With z = 0 at the lift's flat face, this foot joins a heated pedestal's 60 mm aluminium stem (at z = 25; spigot 55.85 × 2.5 mm) to the lift, divides outer vacuum from inner air, and sheds 130 W to water at 4 bar. The lift has a 52 mm opening, water ports at (0, ±38.5), and on a 100 mm circle six M5 screws from 30° and 6 mm dowels at 10° and 170°; a brazed ring, 89 × 65 × 4.5 mm, covers the water passage. Heater tails of 8.05 mm at (3, ±12) and 12 mm tubes at (−14, ±10) slide through, while an M6 earth pin at (19, 0) and a 10 mm thick insulator with M3 screws at (7.5, 0) and (−1.5, 0) sit inside the opening; 200 a year.

I turn the foot from 6061, which welds to the stem, brazes to the cover and carries heat to the water. It is 130 mm across and 25 mm thick.

From the middle outward, the face has a 52 mm recess 10 mm deep, a groove for a guard O-ring, the water channel, the bolt circle and the vacuum gland. The channel is 6 mm wide and 15 mm deep, with 3.2 mm ledges for the cover. The gland is 2.3 mm deep and squeezes a 3 mm cord by 23%. Its outer wall leans over by 14° to hold the ring in.

Air within that 123 mm wall lifts the foot with about 1.2 kN, 200 N for each M5 thread. A vee on the bolt circle leads any leaked water to the lift's holes.

The 12 mm web between recess and socket steadies the tails and tubes with about 0.5 mm of play, and takes the earth pin's thread.

CAD program (build123d, mm):

```python
"""Base ring."""

from math import cos, radians, sin, tan
from build123d import *

EDGE, SEAL_EDGE = 0.5, 0.2
UP = (Align.CENTER, Align.CENTER, Align.MIN)
UNDERSIDE = Plane((0, 0, 0), x_dir=(1, 0, 0), z_dir=(0, 0, -1))
HEATER_D = 8
TAIL_X, TAIL_Y = 3, 12
TAILS = [(TAIL_X, TAIL_Y), (TAIL_X, -TAIL_Y)]
SOCKET_D = 56
SOCKET_DEPTH = 3
BASE_D, BASE_T = 130, 25
RECESS_D, RECESS_DEPTH, PLAY = 52, 10, 0.5  # heater tails and guide tubes slide with this play as the stem grows
GUARD_D = 59
GUARD_W = 2.7
GUARD_DEPTH = 1.5
CHANNEL_D, CHANNEL_W, CHANNEL_DEPTH = 77, 6, 15  # cooling water
COVER_SEAT_W = 12.4
COVER_T = 4.5
UNDERCUT = 14
BOLTS, BOLT_CIRCLE, BOLT_START = 6, 100, 30
BOLT_D, BOLT_THREAD, BOLT_CORE, BOLT_DRILLED = 5, 11, 4.2, 14  # M5
WEEP_DEPTH = 1.2  # a vee on the bolt circle: it drains through the lift's bolt and dowel holes
GLAND_D = 116.5
GLAND_W = 6.5
GLAND_DEPTH = 2.3
DOWEL_D = 6
DOWEL_HOLE = 5.98
DOWEL_DEPTH = 15
DOWEL_ANGLES = (10, 170)
DOWELS = [(BOLT_CIRCLE / 2 * cos(radians(a)), BOLT_CIRCLE / 2 * sin(radians(a))) for a in DOWEL_ANGLES]
EARTH_AT = (19, 0)
STUD_D = 6
SCREW_X = 4.5
SCREW_D, SCREW_THREAD, SCREW_CORE, SCREW_DRILLED = 3, 7, 2.5, 8.5  # M3
SCREWS = [(TAIL_X + SCREW_X, 0), (TAIL_X - SCREW_X, 0)]
PROBES = [(-14, 10), (-14, -10)]
GUIDE_D = 12


def ring(outside, inside):
    with BuildSketch(mode=Mode.PRIVATE) as sketch:
        Circle(outside / 2)
        Circle(inside / 2, mode=Mode.SUBTRACT)
    return sketch.sketch


with BuildPart() as base:
    Cylinder(BASE_D / 2, BASE_T, align=UP)
    with Locations((0, 0, BASE_T)):
        Hole(SOCKET_D / 2, SOCKET_DEPTH)
    # From the middle outward: recess, guard ring, water channel and its cover's seat, vacuum seal
    Cylinder(RECESS_D / 2, RECESS_DEPTH, align=UP, mode=Mode.SUBTRACT)
    for d, width, depth in ((GUARD_D, GUARD_W, GUARD_DEPTH), (CHANNEL_D, CHANNEL_W, CHANNEL_DEPTH),
                            (CHANNEL_D, COVER_SEAT_W, COVER_T), (GLAND_D, GLAND_W, GLAND_DEPTH)):
        extrude(ring(d + width, d - width), depth, mode=Mode.SUBTRACT)
    # The vacuum seal lies against the gland's outer wall, where the air pushes it, under a lip
    with BuildSketch(Plane.XZ), Locations(((GLAND_D + GLAND_W) / 2, 0)):
        Polygon((0, 0), (GLAND_DEPTH * tan(radians(UNDERCUT)), GLAND_DEPTH), (0, GLAND_DEPTH), align=None)
    revolve(axis=Axis.Z, mode=Mode.SUBTRACT)
    rims = base.edges().filter_by(GeomType.CIRCLE).group_by(Axis.Z)
    recess, *_, outside = rims[0].sort_by(SortBy.RADIUS)
    chamfer([recess, outside, *rims[-1]], EDGE)
    chamfer(base.edges().group_by(Axis.Z)[0].sort_by(SortBy.RADIUS)[1:-1], SEAL_EDGE)
    # Weep groove
    with BuildSketch(Plane.XZ), Locations((BOLT_CIRCLE / 2, 0)):
        RegularPolygon(WEEP_DEPTH, 4)
    revolve(axis=Axis.Z, mode=Mode.SUBTRACT)
    # The web between socket and recess steadies tails and guides
    with Locations(*TAILS):
        Hole((HEATER_D + PLAY) / 2)
    with Locations(*PROBES):
        Hole((GUIDE_D + PLAY) / 2)
    with Locations(*DOWELS), Locations(UNDERSIDE):
        CounterSinkHole(DOWEL_HOLE / 2, DOWEL_D / 2 + SEAL_EDGE, DOWEL_DEPTH + 2, 90)
    # Tapped holes for the lift's bolts, the earth pin and the plug
    with Locations(UNDERSIDE), PolarLocations(BOLT_CIRCLE / 2, BOLTS, BOLT_START):
        CounterSinkHole(BOLT_D / 2, BOLT_D / 2 + SEAL_EDGE, BOLT_THREAD, 90)
        Hole(BOLT_CORE / 2, BOLT_DRILLED)
    with Locations(EARTH_AT):
        Hole(STUD_D / 2)
    with Locations(UNDERSIDE.offset(-RECESS_DEPTH)), Locations(*SCREWS):
        Hole(SCREW_D / 2, SCREW_THREAD)
        Hole(SCREW_CORE / 2, SCREW_DRILLED)

result = base.part
```
